Seven equal slats fan back over the driver's head in a truck's guard, and their rear ends need a member to land on. Measure back from the slats' front ends and sideways from the centreline.

The slats are 494 mm long and 18 mm deep at the rear. They end at 0, ±95, ±189 and ±284 mm sideways, so the outer ones end about 473 mm back. Two braces, 40 mm deep, also land on the member about 400 mm out. Its ends are welded to side bars with inner faces at ±493 mm, where its front face should be 442 mm back. A cover plate is welded on top, and all tops are level.

Take 5 kN at the middle for falling goods until the drop test. Keep it shallow, since heads pass below. Yearly need: 200.

Equal slats that fan out end on a curve, so a straight member would need slats of several lengths. I bend the member instead. It is an S355 bar, 45 x 15 mm on edge, laser-cut and rolled to two arcs of 1,850 mm radius, with straight ends and a short straight middle.

Over the 986 mm span, 5 kN at the middle gives 1.23 kNm. The section's modulus is 15 x 45² / 6 = 5,060 mm³, so bending reaches 243 MPa against 355. The 15 mm thickness buys that strength without more depth over the driver. The 45 mm depth takes the 40 mm braces and leaves 5 mm below them for the weld.

The ends are cut square. They meet the side bars at about 10°, and the small vee that this leaves takes the weld, so no bevel has to be cut.

The part in FreeCAD (millimetres):

```python
"""Roof rear. Carries the slats' rear ends over the driver's head to the side bars.

x runs forward, with the slats' front ends at x = 802; y = 0 is the centreline, and z runs up from the member's underside.
"""

import math
import FreeCAD as App
import Part
from FreeCAD import Vector

POST_Y = 508
ROOF_BAR_T = 10
ROOF_FRONT = 812
ROOF_FRAME_T = 15
ROOF_REAR_H = 45
ROOF_Y = POST_Y - ROOF_FRAME_T  # inner face of a side bar
SLAT_L = 494
ROOF_BOW = [(360, ROOF_Y), *[(ROOF_FRONT - ROOF_BAR_T - SLAT_L, y, 1850) for y in (188, -188)], (360, -ROOF_Y)]  # front face of the rear bar


def shifted(points, inset):
    """The corners (u, v[, radius]) of a line that runs inset to the right of the given one."""
    out, last = [], len(points) - 1
    for k, p in enumerate(points):
        here = Vector(*p[:2])
        ways = [(here - Vector(*points[k - 1][:2])).normalize()] if k else []
        ways += [(Vector(*points[k + 1][:2]) - here).normalize()] if k < last else []
        a, b = ways[0], ways[-1]
        q = here + Vector(a.y + b.y, -a.x - b.x, 0) * (inset / (1 + a.dot(b)))
        out.append((q.x, q.y, *(r + inset * math.copysign(1, a.cross(b).z) for r in p[2:])))
    return out


def course(points):
    """A closed wire through the corners (u, v[, radius]), with an arc at each one that has a radius."""
    edges, first, last = [], None, None
    for k, p in enumerate(points):
        start = end = here = Vector(*p[:2])
        if len(p) > 2:
            a, b = ((Vector(*q[:2]) - here).normalize() for q in (points[k - 1], points[(k + 1) % len(points)]))
            half = a.getAngle(b) / 2
            reach = p[2] / math.tan(half)
            start, end = here + a * reach, here + b * reach
        if k:
            edges.append(Part.LineSegment(last, start).toShape())
        if len(p) > 2:
            middle = here + (a + b).normalize() * (p[2] / math.sin(half) - p[2])
            edges.append(Part.Arc(start, middle, end).toShape())
        first, last = first if k else start, end
    edges.append(Part.LineSegment(last, first).toShape())
    return Part.Wire(edges)


def strip(points, thickness):
    """The section of a bent sheet whose one face follows the corners."""
    return Part.Face(course(shifted(points, thickness) + points[::-1]))


way = Vector(*ROOF_BOW[1][:2]) - Vector(*ROOF_BOW[0])
end = Vector(*ROOF_BOW[0]) + way * (ROOF_FRAME_T * way.x / way.y / way.Length)  # its square ends leave a vee for the seam
section = strip([(end.x, end.y), *ROOF_BOW[1:3], (end.x, -end.y)], ROOF_FRAME_T)

result = section.extrude(Vector(0, 0, ROOF_REAR_H))
Part.show(result)
```
